A sideboard door, hinged on its left, needs a core for 0.6 mm leaves on both faces and all edges. Finished, it is 428.5 by 668 mm. Its show face lies 24.2 mm in front of the cabinet floor's edge, with a 5 mm bumper between. Positions are from the finished door's middle, seen from the front. Two hinge cups, 35 mm across and 12.8 mm deep, sit in the back 192.75 mm to the left, 244 mm up and down; their screws are 52 mm apart and 5.5 mm nearer the middle. A pull is held by an M4 screw 54 mm up, with two 3 mm spurs, 4 mm long, 8.5 mm to each side and 3.5 mm lower. A catch's strike has its screw 178.75 mm to the right and 313.5 mm up. The pull sees 17 N. Two per cabinet make 600 a year.

The bumper leaves 19.2 mm for the finished door, which is 18 mm MDF with a leaf on each face. MDF has no grain to twist the door out of line with its neighbours, and it bores cleanly. The core is 427.3 by 666.8 mm, smaller by its edge leaves.

The cup bores go 13.5 mm in from the finished back. That clears the 12.8 mm cup and leaves 5.1 mm of core, 5.7 mm with the show leaf, so the bore shouldn't print through. Pilots for the cup and strike screws are 2.5 mm and stop short of the front.

The pull's screw passes through a 4.5 mm hole, so it clamps the whole thickness and doesn't rely on thread in MDF. The two spur holes are 5 mm deep from the finished front and stop the pull from turning. All holes are bored once the leaves are on, so that core and leaves line up.

The part in CadQuery (millimetres):

```python
"""Left door. The origin is the middle of the finished show face; x runs to the right, y to the back and z up."""

import cadquery as cq

WIDTH = 1829
HEIGHT = 864
FRAME = 50
VENEER = 0.6
BOARD = 18
CLEAR = 90
RAIL_H = 50
GAP, CATCH_OFF = 3, 37  # gap round a door, a catch's distance from where two doors meet
STRIKE, STRIKE_UP = (22, 2, 28), 0.5  # its top edge glints in the gap over the door
RING_DROP = 54
POST = (13, 28, 14)
SEAT, SPUR_D, SPUR_L, SPUR_X = (23, 16.5, 7), 3, 4, 8.5  # the pull's shoulders against the door, and its two spurs
PULL_SCREW = (4, 30)
WASHER_T = 1
CUP_D = 35
CUP_DEPTH = 13.5
CUP_IN = 21.5
CUP_SCREWS = 52
CUP_OFFSET = 5.5
FLANGE_T = 3.5
HINGE_IN = 90
FITTING_SCREW = (3.5, 16)
PILOT, CLEARANCE = {3.5: 2.5, 4: 2.8}, {3.5: 4, 4: 4.5}  # drills, by the screw's diameter
STRIKE_SCREW_Z = -7
PANEL = BOARD + 2 * VENEER
BASE_TOP = CLEAR + RAIL_H
OPEN_W, OPEN_H = WIDTH - 2 * FRAME, HEIGHT - FRAME - BASE_TOP
DOOR_W, DOOR_H = (OPEN_W - 5 * GAP) / 4, OPEN_H - 2 * GAP
SIDES = LEFT, RIGHT = -1, 1

HINGE_X = LEFT * DOOR_W / 2
HINGE_ZS = [e * (DOOR_H / 2 - HINGE_IN) for e in SIDES]
CUPS = [(HINGE_X + CUP_IN, z) for z in HINGE_ZS]
HINGE_SCREWS = [(HINGE_X + CUP_IN + CUP_OFFSET, z + e * CUP_SCREWS / 2) for z in HINGE_ZS for e in SIDES]
STRIKE_SCREW = ((DOOR_W + GAP) / 2 - CATCH_OFF, DOOR_H / 2 + STRIKE_UP - STRIKE[2] / 2 + STRIKE_SCREW_Z)
SPURS = [(s * SPUR_X, RING_DROP + (SEAT[2] - POST[2]) / 2) for s in SIDES]


def holes(y, points, d, depth):
    """Drills at the (x, z) points, from y towards the door's front, or towards its back if depth is negative."""
    return cq.Workplane("XZ", origin=(0, y, 0)).pushPoints(points).circle(d / 2).extrude(depth)


def pilots(y, points, screw):
    return holes(y, points, PILOT[screw[0]], screw[1])


result = (
    cq.Workplane("XY", origin=(0, PANEL / 2, 0))
    .box(DOOR_W - 2 * VENEER, BOARD, DOOR_H - 2 * VENEER)
    .cut(holes(PANEL, CUPS, CUP_D, CUP_DEPTH))
    .cut(pilots(PANEL + FLANGE_T, HINGE_SCREWS, FITTING_SCREW))
    .cut(pilots(PANEL + STRIKE[1], [STRIKE_SCREW], FITTING_SCREW))
    .cut(holes(PANEL + WASHER_T, [(0, RING_DROP)], CLEARANCE[PULL_SCREW[0]], PULL_SCREW[1]))
    .cut(holes(0, SPURS, SPUR_D, -(SPUR_L + 1)))
)
```
